- Holds the controls that a walking operator reaches on a vehicle's side: emergency stop, reset button, pilot lamp.
- Datum: the front vertical edge of the engine cradle's side wall. The wall is 3 mm steel, and the panel continues it forward. Heights are above the ground.
- That edge runs from 278 to 555 mm high. Inboard of the panel's face, a lug reaches 46 mm forward of the edge; its underside, at 547 mm, is the ceiling.
- Stop button: 22 mm thread, collar 46 mm, 46 mm deep behind the face.
- Reset button: 12 mm thread, collar 16 mm. Lamp: 8 mm thread, collar 10 mm.
- An M5 earth screw with cable lugs must find bare metal here, away from the buttons.
- Load: a 250 N slap on the stop button.
- Rain, mud, vibration. 60 a year.

One folded sheet does the job: 3 mm S235 like the wall it is welded to, so outer faces lie flush. The face reaches 117 mm forward and is 95 mm high, with its top at 546 mm, under the lug.

The stop button has the upper place to itself, 72 mm ahead of the wall. Reset and lamp sit side by side 43 mm below it, where their collars clear its 46 mm one. The holes are 22.3, 12.2 and 8.2 mm, a slip fit for each thread.

A 250 N slap at 72 mm bends the sheet at the weld by 18 N m. Over 95 x 3 mm that is 126 MPa, about half of yield.

The front edge is folded back by 48 mm. This return stiffens the free edge, shields the contacts from the front, and gives the earth screw its own 5.5 mm hole. The coating is masked round that hole.

CAD program (CadQuery, mm):

```python
"""Button panel. The wall's front edge lies at x = -245 and forward is -x; the outer face lies at y = -400, and z is the height above the ground."""

import cadquery as cq

CLEAR = {3: 3.4, 4: 4.5, 5: 5.5, 6: 6.6, 8: 9, 10: 11, 12: 13.5}
FRAME_W = 800
CRADLE_X = 245
CRADLE_T = 3
BEND_R = 4
PANEL_X, PANEL_Z, PANEL_RETURN = (-362, -CRADLE_X), (451, 546), 48
STOP_BUTTON_AT, RESET_AT, PILOT_AT = (-317, 514), (-302, 471), (-332, 471)
PANEL_HOLES = [(*STOP_BUTTON_AT, 22.3), (*RESET_AT, 12.2), (*PILOT_AT, 8.2)]
PANEL_EARTH_AT = (-379, 459)  # y and z on its return


def make_button_panel():
    front, back = PANEL_X
    outer = -FRAME_W / 2
    bend = BEND_R + CRADLE_T
    panel = (
        cq.Workplane("XY", origin=(0, 0, PANEL_Z[0]))
        .moveTo(front, outer + PANEL_RETURN)
        .lineTo(front, outer + bend)
        .tangentArcPoint((front + bend, outer), relative=False)
        .lineTo(back, outer)
        .lineTo(back, outer + CRADLE_T)
        .lineTo(front + bend, outer + CRADLE_T)
        .tangentArcPoint((front + CRADLE_T, outer + bend), relative=False)
        .lineTo(front + CRADLE_T, outer + PANEL_RETURN)
        .close()
        .extrude(PANEL_Z[1] - PANEL_Z[0])
    )
    for x, z, d in PANEL_HOLES:
        panel = panel.copyWorkplane(cq.Workplane("XZ", origin=(0, outer, 0))).pushPoints([(x, z)]).hole(d)
    return panel.copyWorkplane(cq.Workplane("YZ", origin=(back, 0, 0))).pushPoints([PANEL_EARTH_AT]).hole(CLEAR[5])


result = make_button_panel()
```
